Background: in a glued wooden stool, a stretcher's round end sits in a socket in each leg. If the glue ever fails, something must still lock the two together.

Requirements, measured from the point where the leg's axis meets the stretcher's:
- The leg is 34 mm thick there; the stretcher's end is 14.9 mm across, square to the leg within 7°, and passes 10 mm beyond the leg's axis.
- The lock goes in from the leg's inner side, roughly square to the stretcher, after assembly. The leg's outer face must stay unbroken.
- At least half of the stretcher end's 174 mm² must remain.
- It resists 120 N pulling the stretcher out.
- No metal may show, and nothing may stand proud of the leg.
- It must follow the wood through dry and damp seasons.
- 12,000 a year.

An oak pin moves with the wood around it and can be cut flush. I make it stepped. The shank is 4.9 mm in a 5 mm hole, which leaves about 100 of the tenon's 174 mm²; a 10 mm hole would leave about 38. The pull is shared by two shear planes: 120 / (2 x 18.9) = 3.2 MPa.

The head is 9.9 mm in a 10 mm hole and begins 12 mm short of the leg's axis, so it stays clear of the tenon. It gives more glue area, and its end grain shows as a dark dot once oiled.

The pin slants down from the inner face at 48° to the leg's axis. That gives it a longer hold than going straight across: the shank reaches 14 mm past the axis and still leaves about 8 mm of wood in line with it.

It is turned from dowel with a long head for driving. Leg and tenon are drilled together with one step drill, then the glued pin is trimmed to the leg's round.

The part in CadQuery (millimetres):

```python
"""Cross pin."""

from math import cos, radians, tan
import cadquery as cq

HEIGHT = 450
GLUE_PLAY = 0.1  # comes off every tenon and pin
TENON_LEAD = 1  # chamfer on the end of every tenon and pin
TRIM = 5  # leg tenons, wedges and pins are made so much too long, and cut flush in the glued stool
DRILL_POINT = 118  # the shoulders of legs and pins match the step drills
SEAT_T = 16
BATTEN_T = 20
RAKE, SPLAY = 11.5, 7  # lean along and across the seat
FOOT_D = 25
NECK_D = 22
TENON_D = 20
SWELL_D, SWELL_AT, SWELL_R = 36.5, 200, 2000  # where the two tapers would meet, and their blend
NECK_IN, NECK_OUT = 12, 3  # the neck is housed in the batten, so the shoulder lies past the greatest bending
STRETCHER_Z = 150
PIN_HEAD_D = 10
PIN_D, PIN_SLANT = 5, 48  # the shank, and its angle to the leg's axis
PIN_STEP, PIN_IN = 12, 14  # the head ends so far short of the leg's axis, and the shank so far beyond
SEAT_Z = HEIGHT - SEAT_T
BATTEN_Z = SEAT_Z - BATTEN_T
RISE = cos(radians(RAKE)) * cos(radians(SPLAY))  # height gained by each mm of leg
LEG_L, BATTEN_AT, SOCKET_AT = HEIGHT / RISE, BATTEN_Z / RISE, STRETCHER_Z / RISE
SHOULDER_AT = BATTEN_AT + NECK_IN
PIN_IN_LEG = cq.Location((0, 0, SOCKET_AT), (0, 1, 0), -PIN_SLANT)


def step_length(wide, narrow):
    return (wide - narrow) / 2 / tan(radians(DRILL_POINT / 2))


def leg_stations():
    """(diameter, z) along a leg as turned: foot, swell, neck, shoulder, tenon and lead-in."""
    neck, tenon, end = NECK_D - GLUE_PLAY, TENON_D - GLUE_PLAY, LEG_L + TRIM
    foot = FOOT_D - (SWELL_D - FOOT_D) * TRIM / SWELL_AT
    return [(foot, -TRIM), (SWELL_D, SWELL_AT), (neck, BATTEN_AT - NECK_OUT), (neck, SHOULDER_AT),
            (tenon, SHOULDER_AT + step_length(neck, tenon)), (tenon, end - TENON_LEAD), (tenon - 2 * TENON_LEAD, end)]


def pin_stations(play):
    """(diameter, z) along a cross pin or its hole: shank, step and head."""
    shank, head = PIN_D - play, PIN_HEAD_D - play
    return [(shank, -PIN_IN), (shank, PIN_STEP - step_length(head, shank)), (head, PIN_STEP), (head, SWELL_D)]


def spindle(stations, swell_r=0):
    """A turning about Z through the stations; swell_r blends the widest one."""
    start, end = (0, stations[0][1]), (0, stations[-1][1])
    profile = cq.Sketch().polygon([start, *[(d / 2, z) for d, z in stations], end, start])
    if swell_r:
        profile = profile.vertices(">X").fillet(swell_r).reset()
    return cq.Workplane("XZ").placeSketch(profile).revolve(360, (0, 0, 0), (0, 1, 0))


leg = spindle(leg_stations(), SWELL_R)
pin = (
    spindle(pin_stations(GLUE_PLAY))
    .faces("<Z").edges().chamfer(TENON_LEAD)
    .intersect(cq.Workplane(obj=leg.val().moved(PIN_IN_LEG.inverse)))  # flush with the leg's round
)

result = pin
```
